- Carries a 318 x 196 mm touch panel of 1.1 kg on a robot's chest. One technician must be able to hang it, let go, then secure it with a hex key from the sides.
- Datum: centre of the glass; depths run back from it.
- Panel: VESA 75, four M4 threads. A thin tray lies between, with its back 15.85 mm deep.
- Fixed bracket behind: 99.7 mm wide over its two upright cheeks, before paint. Their front edges lie 22 mm deep, from 34 mm above centre to 34 mm below. Each cheek has two M4 threads, 30 mm deep, 22 mm above and below centre.
- Load: 40 N from a hand at the panel's upper or lower edge, either way.
- Seen from the side, so it needs a clean finish; 150 a year.

To hang first and screw later, the part needs hooks that engage screws already in the bracket. I fold a channel from 2 mm DC01 steel, 92 mm high and 100.6 mm wide inside, which leaves 0.45 mm to each cheek before coating. Powder coat takes up to 0.1 mm and the bracket's paint about 0.05 mm, so 0.3 mm is left each side for the scatter of the folds; the screws draw it shut. At 100 mm inside, coat and paint would use up the whole 0.15 mm to each cheek, and the channel might not slip over.

Each side has a slanted slot, 4.5 mm wide and open to the rear, for the upper screw. Lowered onto it, the panel slides down and back and stays: its lower end tips back a little over 3°, until the insides of the channel's bends rest on the cheeks' front edges. A round 4.5 mm hole takes the lower screw, once the lower edge is drawn forward to bring the holes in line; that screw then locks it.

A 40 N hand at the edge, 98 mm from centre, makes 3.9 N m. Over screws 44 mm apart that is 89 N, and half the hand's own 40 N adds to the nearer pair: 109 N, or 55 N a side. That presses on a slot's slanted edge with about 10 MPa. The web has the four VESA holes. Powder coat covers the cut edges.

The model, in CadQuery:

```python
"""Screen hanger. In the screen's frame. A VESA 75 channel that hooks over the bracket's upper screws, and is then screwed from both sides."""

import math

import cadquery as cq

CLEAR = {2: 2.4, 2.5: 2.9, 3: 3.4, 4: 4.5, 5: 5.5, 6: 6.6, 8: 9}  # ISO 273 clearance holes


def grid(xs, ys):
    return [(x, y) for x in xs for y in ys]


def corners(dx, dy, x=0, y=0):
    return grid((x - dx / 2, x + dx / 2), (y - dy / 2, y + dy / 2))


SCREEN_T = 14
TRAY_WALL = 1.8
TRAY_BACK = -SCREEN_T - TRAY_WALL - 0.05  # with its paint
THIN = 2
VESA = corners(75, 75)  # VESA 75
HANGER_X = 50.3  # half the width inside; leaves 0.3 to each of the bracket's cheeks after coating
HANGER_H = 92
HANGER_DEEP = -40
HOOKS, HOOK_SLOT = grid((-22, 22), (-30,)), 12  # up the screen, and out of its glass; the upper one hangs in a slot


def bent_block(half_width, top, radius):
    """A block from the hanger's open side up to top, with its two long upper edges rounded."""
    return (
        cq.Workplane("XY", origin=(0, 0, HANGER_DEEP))
        .box(2 * half_width, HANGER_H, top - HANGER_DEEP, centered=(True, True, False))
        .edges("|Y and >Z")
        .fillet(radius)
    )


lower, upper = HOOKS

# bent at an inside radius of one thickness
channel = bent_block(HANGER_X + THIN, TRAY_BACK, 2 * THIN).cut(bent_block(HANGER_X, TRAY_BACK - THIN, THIN))

hook_slots = (
    cq.Workplane("YZ")
    .pushPoints([(upper[0] - HOOK_SLOT / 2, upper[1] - HOOK_SLOT / 2)])
    .slot2D(HOOK_SLOT * math.sqrt(2) + CLEAR[4], CLEAR[4], 45)
    .extrude(HANGER_X + THIN, both=True)
)
hook_holes = cq.Workplane("YZ").pushPoints([lower]).circle(CLEAR[4] / 2).extrude(HANGER_X + THIN, both=True)
vesa_holes = cq.Workplane("XY", origin=(0, 0, TRAY_BACK)).pushPoints(VESA).circle(CLEAR[4] / 2).extrude(-THIN)

result = channel.cut(hook_slots).cut(hook_holes).cut(vesa_holes)
```
